Join a wafer carrier's ceramic arm to the flange of a lift shaft; the datum is the shaft's axis in the flange's face, y away from the wafer, z towards the shaft. The flange brings M4 screws at (0, ±28.3), 3 mm dowels at (±18.6, -10.8), a 13 mm central weld and 10 mm bolt heads at (±28.3, 0), while the arm's fork lies at z -17, 31.4 mm wide at y -44.5 and flaring 15° a side to y -26.5 (±1.4), with a 26 mm notch from y -33.7, M3 screws at (±8.75, -38.2) and 3 mm dowels at (±14.5, -35.5). A 4 mm earth tube slides along x 0 against z -9.7 beside a probe lead that enters the shaft, with cables held at M3 points (-24.5, -15.5), where a ring terminal earths the bracket, and (17.5, 6.5) on z -7, and 300 a year must bear 3.9 N·m at 170 °C in NF3 plasma.

The seats for flange and fork lie 17 mm apart in height, and a tube and its cables need room under the flange. I mill the part from aluminium 6061-T6 and anodise it against the plasma. The oxide insulates, so a 5.5 mm spot round the earth hole at (-24.5, -15.5), on z -7, is masked and stays bare under the terminal. One set-up cuts the flange face, fork seat and holes, so re-clamping cannot tilt the arm; a second cuts the room for the leads.

- **Fork seat:** it has 0.3 mm of play at each flank and ends 3 mm past the nominal tip, so a fork 1.4 mm too long still fits. A 9 mm tongue stands in the fork's notch and takes the nearer M4 screw.
- **Weak section:** the wall behind the seat is 3.5 mm thick and about 40 mm wide beside the slot. 3,900 N·mm / (40 × 3.5² / 6) mm³ = 48 MPa, acceptable at 170 °C.
- **Leads:** a 7 mm slot leaves the round tube 1.5 mm a side. Behind the wall only a 7 mm plate remains, which frees the space for the cables.
- **Clearances:** the 41 mm waist passes the bolt heads by about 2.6 mm, and an 18 mm hole clears the weld and passes the probe lead.

CAD program (CadQuery, mm):

```python
"""Arm bracket."""

from math import cos, hypot, radians, sin, sqrt, tan
import cadquery as cq

PLATE_T = 6
BOSS_TOP = 16
DISC_T = 4
COLLAR_T = 3
ARM_Z = PLATE_T + DISC_T + COLLAR_T
ARM_H = 20
FORK_Y = 119
FORK_HALF = 15.7
FORK_FLARE = 15
ARM_SCREWS = [(side * 8.75, 125.3) for side in (-1, 1)]
ARM_DOWELS = [(side * 14.5, 128) for side in (-1, 1)]
M3 = 3
M3_CLEAR = 3.4
M4 = 4
DOWEL_PRESS = 2.98
TUBE_D = 4
TUBE_LIFT = 0.3  # the tube's gap over BOSS_TOP
TUBE_Z = BOSS_TOP + TUBE_LIFT + TUBE_D / 2
STEM_Y = 163.5
FLANGE_W = 50
FLANGE_R = 5
FLANGE_Z = 30
BOLT_R = (FLANGE_W / 2 - FLANGE_R) * sqrt(2)
GAP_D = 18
DOWEL_CIRCLE, DOWEL_ANGLES = 43, (210, 330)
CHEEK_Y, SHOULDER_Y, CHEEK, SEAT_PLAY = 121, 151, 1.5, 0.3
BRACKET_Z, APEX_Y, BRACKET_R = 6, 200, 6
WAIST, WAIST_YS = 20.5, (162, 177)  # clear of the heads of the flange's M6 bolts
SEAT_END_Y, SEAT_R, TONGUE_W = 140, 3.2, 9  # takes a fork that fired 1% long
OPENING, OPENING_D = (9, 135.5), 7.5
ROOF_Y, ROOF_Z, LEAD_SLOT = 143.5, 23, 7  # room for the leads
TUBE_REST_Z = TUBE_Z + TUBE_D / 2  # in use the tube lies on the slot's floor, clear of the ceramic
EARTH, EAR_R = (-24.5, 148), 4
CLIP = (17.5, 170)


def polar(circle, angle):
    return circle / 2 * cos(radians(angle)), circle / 2 * sin(radians(angle))


FLANGE_SCREWS = [(0, STEM_Y + side * BOLT_R) for side in (-1, 1)]
FLANGE_DOWELS = [(x, STEM_Y + y) for x, y in (polar(DOWEL_CIRCLE, angle) for angle in DOWEL_ANGLES)]


def flank(y, extra=0):
    """A point on the fork's right flank, or `extra` outside it."""
    return FORK_HALF + extra + (y - FORK_Y) * tan(radians(FORK_FLARE)), y


def both_sides(*right):
    return [*right, *[(-x, y) for x, y in reversed(right) if x]]


def bracket_blank():
    wall = SEAT_PLAY + CHEEK
    base = cq.Workplane("XY", origin=(0, 0, BRACKET_Z))
    height = FLANGE_Z - BRACKET_Z
    ear = cq.Workplane("XY", origin=(*EARTH, BRACKET_Z)).circle(EAR_R).extrude(height)
    return (
        base.polyline(both_sides(flank(FORK_Y, wall), flank(SHOULDER_Y, wall),
                                 *[(WAIST, y) for y in WAIST_YS], (0, APEX_Y)))
        .close()
        .extrude(height)
        .edges("|Z").filter(lambda e: e.Center().y > SHOULDER_Y + 1).fillet(BRACKET_R)
        .edges("|Z and >X").fillet(BRACKET_R)
        .union(ear)
        .edges("|Z")
        .filter(lambda e: hypot(e.Center().x - EARTH[0], e.Center().y - EARTH[1]) < EAR_R + 0.01)
        .fillet(BRACKET_R)
    )


def fork_seat():
    tongue = (
        cq.Workplane("XY", origin=(0, STEM_Y, ARM_Z))
        .slot2D(2 * BOLT_R + TONGUE_W, TONGUE_W, 90)
        .extrude(ARM_H)
    )
    return (
        cq.Workplane("XY", origin=(0, 0, ARM_Z))
        .polyline(both_sides(flank(FORK_Y - BRACKET_R, SEAT_PLAY), flank(SEAT_END_Y, SEAT_PLAY)))
        .close()
        .extrude(ARM_H)
        .cut(tongue)
        .edges("|Z and >Y").fillet(SEAT_R)
    )


beyond = (True, False, False)
arm_room = cq.Workplane("XY", origin=(0, 0, ARM_Z)).box(FLANGE_W, CHEEK_Y, ARM_H, centered=beyond)
lead_slot = cq.Workplane("XY").box(LEAD_SLOT, STEM_Y, TUBE_REST_Z, centered=beyond)
lead_room = cq.Workplane("XY", origin=(0, ROOF_Y, 0)).box(2 * FLANGE_W, 2 * FLANGE_W, ROOF_Z, centered=beyond)

bracket = bracket_blank().cut(fork_seat()).cut(arm_room).cut(lead_slot).cut(lead_room)
for places, d in (([*ARM_SCREWS, CLIP], M3), (FLANGE_SCREWS, M4), (ARM_DOWELS + FLANGE_DOWELS, DOWEL_PRESS),
                  ([EARTH], M3_CLEAR), ([OPENING], OPENING_D), ([(0, STEM_Y)], GAP_D)):
    bracket = bracket.cut(cq.Workplane("XY").pushPoints(places).circle(d / 2).extrude(FLANGE_Z))

# the origin is on the shaft's axis, in the face that takes the flange
result = bracket.translate((0, -STEM_Y, -FLANGE_Z))
```
